- Inner half of the upper shell of a toy robot's right foot. The outer half meets it at the foot's middle plane, with a lip 0.85 x 1.0. Its two screw posts, 5.4 across, end 2 outboard of that plane, at 55 forward, 26.7 down, and 39 back, 10 down from the datum.
- Datum: ankle axis at that plane. Inboard is toward the robot's middle.
- The shin's cap, R16, has its rim 20.75 inboard. Its 8.0 to 8.1 peg reaches in to 15.5 and carries 27 N.
- A link 5 wide swings on a 3 x 24 dowel, 21 back, 2 down. It and two wires enter from above.
- The sole's deck is 32 down, and 28 down at the heel; a ramp joins them from 9 to 28 back. Its 2.6 mm screws come up at 23 inboard, 37 forward, and 17.5 inboard, 45.5 back.
- Inside: a gearcase to 18.3 inboard, its top 13.2 down; a 25 mm wheel, 19 to 25 inboard, centred 27 back, 30.5 down.
- 100,000 a year.

The shell must clear the drive, carry the ankle and stand on the sole. I mould it in ABS with 1.8 walls, leaving the mould inboard. A field sunk 0.6 into the side, ahead of the ankle, leaves 1.2, and the lip's rebate leaves 0.85 along the seam.

Round the ankle the side is sunk to a flat cheek, 20.5 inboard and R16.4, so the shin's cap runs over it with 0.25 of play. The bore is 8.28. A boss behind it makes the bearing 3 long, and 27 N on 3 × 8 mm is only 1.1 MPa.

The lower edge follows deck and ramp, so the leg's load goes straight from the walls into the sole. Blocks grown from the side wall take the sole's screws, in pilot holes 2.05 across and 7 deep. These point down, across the mould's opening, so slides form them.

The link's dowel is pressed into a 2.96 bore in this half, which holds it while the foot is built up. An opening in the top, 36 long and 6 wide in this half, lets link and wires in. Two screws, in toe and heel, close the halves, and a rebate takes the lip.

The model, in FreeCAD:

```python
"""Foot inner right.

The origin is on the floor in the foot's middle plane, with y to the back and z up: the ankle axis is at y = 7, z = 43.
The part is drawn as the left foot's, with inboard toward -x, and mirrored at the end.
"""

import FreeCAD as App
import Part
from FreeCAD import Vector
from math import atan2, copysign, cos, radians, sin, tan

X, Y, Z = Vector(1, 0, 0), Vector(0, 1, 0), Vector(0, 0, 1)
INNER = Vector(-1, 0, 0)
WALL, DRAFT, RELIEF = 1.8, 1.0, 0.6  # relief is the depth of sunk fields
SHUT_OFF = 3  # the lean of free edges along which the mould's halves shut on each other
PLAY = 0.25  # between moulded faces that run on each other
PILOT_D, PILOT_DEEP, CLEAR_D, POST_D, WELL_D, WELL_WALL = 2.05, 7, 2.9, 5.4, 5.6, 1.3
WELL_FLOOR, SPIGOT = 1.8, 1.0  # the floor under a screw's head, and how deep the post enters below it
LEAD_IN, LAND = 0.3, 2.8  # the chamfer on posts, sockets, pins and bores; how much of a bore goes without draft
LIP_W, LIP_H, LIP_PLAY = 0.85, 1.0, 0.1  # the lip along a seam, which enters a rebate in the other half
PAST = 4  # how far bodies are drawn past the parting, to hold the bosses that stand out there


def sym(half):
    """An outline that is symmetric about its second axis, from its right half."""
    return [*half, *((-a, b) for a, b in reversed(half) if a)]


def rect(a0, a1, b0, b1):
    return [(a0, b0), (a1, b0), (a1, b1), (a0, b1)]


def across(way, point):
    """The placement square to way, with its origin on point: (y, z) or (x, y)."""
    origin = Vector(0, *point) if way.x else Vector(*point, 0)
    x_dir = Y if way.x else X
    return App.Placement(origin, App.Rotation(x_dir, way.cross(x_dir), way))


def outside(normal, reach):
    """All that lies beyond the plane at reach along normal."""
    box = Part.makeBox(1000, 1000, 1000, Vector(-500, -500, 0))
    box.Placement = App.Placement(normal * reach, App.Rotation(Z, normal))
    return box


def bounds(side=(), front=(), plan=(), bevels=(), twin="", **_):
    """The planes (outward normal, distance) round a convex body: its outlines (y, z), (x, z) and (x, y), and bevels through three points, repeated across twin."""
    planes, middle = [], [0, 0, 0]
    for outline, (i, j) in ((side, (1, 2)), (front, (0, 2)), (plan, (0, 1))):
        if outline:
            middle[i], middle[j] = (sum(p[k] for p in outline) / len(outline) for k in (0, 1))
        for p, q in zip(outline, [*outline[1:], *outline[:1]]):
            normal, point = [0, 0, 0], [0, 0, 0]
            normal[i], normal[j], point[i], point[j] = q[1] - p[1], p[0] - q[0], *p
            planes.append((Vector(*normal), Vector(*point), Vector(*middle)))
    for corners in bevels:
        a, b, c = (Vector(*corner) for corner in corners)
        planes.append(((b - a).cross(c - a), a, Vector(*middle)))
    planes = [(n.normalize() * copysign(1, n.dot(p - m)), p) for n, p, m in planes]
    planes = [(n, n.dot(p)) for n, p in planes]
    for axis in twin:
        flip = X if axis == "x" else Y
        planes += [(n - flip * (2 * n.dot(flip)), d) for n, d in planes[-len(bevels):]]
    return planes


def facets(form, way, inset=0.0, level=0.0, past=0.0):
    """A faceted body with edges of radius r, from its parting at level toward way. Faces that run along way get their draft; inset moves all faces in, and leaves a radius of half that wall at least."""
    lean, radius = radians(form.get("draft", DRAFT)), max(form.get("r", 0) - inset, inset / 2)
    radius = radius if radius > 0.55 and form.get("r") else 0
    planes = [(-way, past + radius + 1 - level)]
    for normal, reach in bounds(**form):
        rise = normal.dot(way)
        flat = normal - way * rise
        if rise < abs(sin(lean)):
            if flat.Length < 0.2:
                continue
            reach = (reach - rise * level) / flat.Length * cos(lean) + level * sin(lean)
            normal = flat.normalize() * cos(lean) + way * sin(lean)
        if all((normal - n).Length > 1e-6 or reach - inset - radius < d - 1e-6 for n, d in planes):
            planes.append((normal, reach - inset - radius))
    body = Part.makeBox(400, 400, 400, Vector(-200, -200, -200))
    for normal, reach in planes:
        body = body.cut(outside(normal, reach))
    if radius:
        body = Part.makeSolid(body.Solids[0].makeOffsetShape(radius, 1e-4, inter=True).Shells[0])
    return body.cut(outside(-way, past - level)).Solids[0]


def turned(place, profile, radius=0.0):
    """A body of revolution about the placement's z axis, from (radius, height) points; radius rounds its outer corners."""
    points = [Vector(r, 0, h) for r, h in profile]
    corners = []
    for i, p in enumerate(points):
        if radius and 2 <= i < len(points) - 1:
            a, b = (points[i - 1] - p).normalize(), (points[i + 1] - p).normalize()
            half = a.getAngle(b) / 2
            run = radius / tan(half)
            corners.append((p + a * run, p + (a + b).normalize() * (radius / sin(half) - radius), p + b * run))
        else:
            corners.append((p,))
    edges = []
    for c, d in zip(corners, corners[1:] + corners[:1]):
        if len(c) == 3:
            edges.append(Part.Arc(*c).toShape())
        edges.append(Part.LineSegment(c[-1], d[0]).toShape())
    face = Part.Face(Part.Wire(edges))
    body = face.revolve(Vector(0, 0, 0), Z, 360)
    body.Placement = place
    return body


def peg(place, d, start, end, draft=0.0):
    """A round along the placement's z axis: d across at start, and wider by its draft toward end."""
    return turned(place, [(0, start), (d / 2, start), (d / 2 + abs(end - start) * tan(radians(draft)), end), (0, end)])


def drum(way, point, sizes, inset=0.0, past=0.0):
    """A round cap from the parting toward way. sizes: radius, where its cone begins, radius and height of its face."""
    radius, knee, face, height = sizes
    lean, ease = tan(radians(DRAFT)), inset * tan(atan2(radius - face, height - knee) / 2)
    profile = [(0, -past), (radius - inset + past * lean, -past), (radius - inset - knee * lean, knee - ease), (face - inset * 0.45, height - inset), (0, height - inset)]
    if inset and height - knee < inset:  # inside a short cone there is one corner only
        profile[2:4] = [(radius - inset - (height - inset) * lean, height - inset)]
    return turned(across(way, point), profile, inset / 2 if inset else 1)


def rim_gap(way, x, y, z):
    """An opening in the rim of the half that leaves toward way. It is true to size at its floor, and its edges lean."""
    deep = max(v * way.x for v in x)
    return facets(dict(front=rect(*x, *z), side=rect(*y, *z), draft=SHUT_OFF), way, level=deep, past=deep + 1)


def rib(way, x, y, z, draft=0.5):
    """A rib that stands on the wall of the half that leaves toward way, and is true to size at its top."""
    top = min(v * way.x for v in x)
    return facets(dict(front=rect(*x, *z), side=rect(*y, *z), draft=-draft), way, level=top)


def well(way, point, seat):
    """The boss round a sunk screw head, with the socket in which the other half's post ends at the level seat."""
    bore, outer, tip = POST_D / 2 + 0.1, WELL_D / 2 + WELL_WALL, seat - SPIGOT
    return turned(across(way, point), [(0, seat), (bore, seat), (bore, tip + LEAD_IN), (bore + LEAD_IN, tip), (outer - LEAD_IN, tip), (outer, tip + LEAD_IN), (outer + (60 - seat) * tan(radians(0.5)), 60), (0, 60)])


def bores(way, screws):
    """The holes through which screws (a, b, seat) are driven from way."""
    return [peg(across(way, (a, b)), WELL_D, seat + WELL_FLOOR, 70, 0.5) for a, b, seat in screws]


def hollowed(body, room, way, wells, ribs):
    """A half shell: its body less its room, in which ribs, and the wells (a, b, seat) of the screws that close it, stand on the wall.

    Past the parting only the wells are left.
    """
    bosses = [*(well(way, (a, b), seat) for a, b, seat in wells), *ribs]
    hollow = room.fuse(outside(-way, 0)).cut(bosses)
    shell = body.cut(hollow)
    return shell.cut([*bores(way, wells), *(peg(across(way, (a, b)), CLEAR_D, seat - 0.5, seat + WELL_FLOOR + 0.5) for a, b, seat in wells)])


def widened(outline, by):
    """The face inside a closed wire that is moved out all round."""
    def plain(edge):
        count = 4 + int(edge.Length)
        first, last = edge.ParameterRange
        steps = [first + (last - first) * k / count for k in range(count + 1)]
        bends = [edge.curvatureAt(t) for t in steps]
        if max(bends) - min(bends) < 1e-6:  # a line or an arc
            return edge
        spots = [edge.firstVertex().Point, *(edge.valueAt(t) for t in steps[1:-1]), edge.lastVertex().Point]
        curve = Part.BSplineCurve()
        curve.interpolate(spots)
        return curve.toShape()
    edges = [plain(edge) for edge in outline.makeOffset2D(by).Edges]
    return Part.Face(Part.Wire(Part.sortEdges(edges)[0]))


def lapped(half, room, way):
    """A half shell with the rebate that takes the other half's lip and runs out inside the wall."""
    on_parting = [face for face in room.cut(outside(-way, 0)).Faces if abs(face.CenterOfMass.dot(way)) < 1e-4]
    edge = max(on_parting, key=lambda face: face.Area).OuterWire
    band = widened(edge, LIP_W + LIP_PLAY).cut(widened(edge, -LIP_PLAY / 2))
    return half.cut([face.extrude(way * (LIP_H + LIP_PLAY)) for face in band.Faces])


ANKLE = (7, 43)
ANKLE_CAP = (16, 33, 12.5, 36)
TOE = dict(side=[(-61.5, 2), (-61.5, 16.5), (-36, 42.5), (-32, 42.5), (-26, 25), (-26, 2)], plan=sym([(0, -61.2), (11.9, -60.6), (17, -55.5), (17, -25)]), front=sym([(12, 43), (17, 20), (17, 2)]), r=3.5)  # toe and heel lean from the seam
FOOT = dict(side=[(-59.5, 2), (-59.5, 15.5), (-33, 38), (-8, 47), (46, 40), (58, 23), (58, 2)], plan=sym([(12.5, -60), (25, -49), (30.5, -18), (30.3, 40), (19, 58)]),
            front=sym([(19.5, 48), (31, 18), (31, 2)]), r=3, twin="x", bevels=[((13, -59.5, 15.5), (14, -33, 38), (27, -42, 17.5))])
INSTEP = dict(side=[(-44, 20), (-44, 31), (-19, 51.5), (39, 51.5), (52, 47), (56, 20)], front=sym([(14, 52), (20, 42), (20, 20)]), plan=sym([(9, -45), (20.5, -12), (20.5, 40), (12, 57)]), r=5)
HEEL = dict(side=[(9, 2), (18, 29), (48, 42.5), (51, 42), (61, 23), (61, 2)], plan=sym([(32, 0), (31.5, 43), (21, 59.7), (0, 60.8)]), front=sym([(22, 45), (32.3, 18.5), (32.3, 2)]), r=2.2)
FOOT_HOLLOW = [(-33, 18.5), (-24, 25), (-6, 29), (2, 18.5)]  # (y, z)
DECK = 11
HEEL_DECK = 15
RAMP = (16, 35)
TIE_FOOT = (28, 41)
TIE_W = 5
PIN_D = 3
DOWEL_L = 24
FOOT_SCREWS = [(-48, 16.3, -2), (46, 33, -2)]  # in toe and heel: (y, z, level of the post's top, inboard)
SOLE_SCREWS = [(23, -30, DECK), (17.5, 52.5, HEEL_DECK)]  # (x, y, z), on both sides
FOOT_CHEEK, ANKLE_PEG = 20.5, 8  # the flat that runs under the ankle cap, and the cap's journal


def under_deck(way):
    """All that lies under the sole's deck, for trimming the foot's halves: they stand on their outer walls."""
    steps = [(-80, DECK), (RAMP[0], DECK), (RAMP[1], HEEL_DECK), (80, HEEL_DECK), (80, -10), (-80, -10)]
    spots = [way * 29 + Vector(0, y, z) for y, z in steps]
    face = Part.Face(Part.makePolygon([*spots, spots[0]]))
    # the deck and its ramp have the same draft, so the steps move down and back as one
    slope = atan2(HEEL_DECK - DECK, RAMP[1] - RAMP[0])
    run = way + Vector(0, tan(slope / 2), -1) * tan(radians(0.5))
    return face.translated(run * -35).extrude(run * 46)


def foot_body(way, inset=0.0):
    lumps = [facets(form, way, inset, past=PAST) for form in (FOOT, TOE, INSTEP, HEEL)]
    body = lumps[0].multiFuse(lumps[1:]).removeSplitter()
    body = body.cut(peg(across(way, ANKLE), 2 * (ANKLE_CAP[0] + 0.4 + inset), FOOT_CHEEK - inset, 40, DRAFT))
    body = body.fuse(drum(way, ANKLE, (9.5, FOOT_CHEEK - 1.5, 8, FOOT_CHEEK), inset, PAST)).removeSplitter()
    if not inset:
        body = body.cut(under_deck(way))
    return body


def socket(way, point, width):
    """The boss that holds one end of a dowel, on which a link of this width swings. The dowel is pressed to its floor."""
    start, mouth = width / 2 + PLAY, PIN_D / 2 + 0.08
    bore, floor = PIN_D / 2 - 0.02, DOWEL_L / 2
    return turned(across(way, point), [(mouth + 0.5, start), (3.4, start), (3.9, 40), (0.9, 40), (1, floor), (bore, floor), (bore, floor - LAND), (mouth, start + 0.5)])


def foot_pilots():
    """The pilot holes for the sole's screws, which slides form."""
    return [peg(across(-Z, (-x, y)), PILOT_D, -z - PILOT_DEEP, 20) for x, y, z in SOLE_SCREWS]


def foot_recess(way):
    return facets(dict(side=FOOT_HOLLOW, draft=-12), way, level=23).cut(facets(FOOT, way, RELIEF))


def foot_opening(way):
    """The way in for the ankle link and the wires."""
    return rim_gap(way, (-6, 6), (-6, 30), (46, 60))


def foot_half(way):
    room = foot_body(way, WALL)
    blocks = [rib(way, (-40, 2.6 - x), (y - 2.4, y + 2.4), (z - 3, z + PILOT_DEEP + 1.2)) for x, y, z in SOLE_SCREWS]
    ribs = [socket(way, TIE_FOOT, TIE_W), peg(across(way, ANKLE), 11.5, FOOT_CHEEK - 3, 21, DRAFT), *blocks]
    foot = hollowed(foot_body(way), room, way, FOOT_SCREWS, ribs)
    foot = foot.cut(peg(across(way, ANKLE), ANKLE_PEG + 0.28, 15, 22))  # the ankle's bearing
    foot = foot.cut([foot_opening(way), foot_recess(way), *foot_pilots()])
    return lapped(foot, room, way)


piece = foot_half(INNER)

result = piece.mirror(Vector(0, 0, 0), X)
Part.show(result)
```
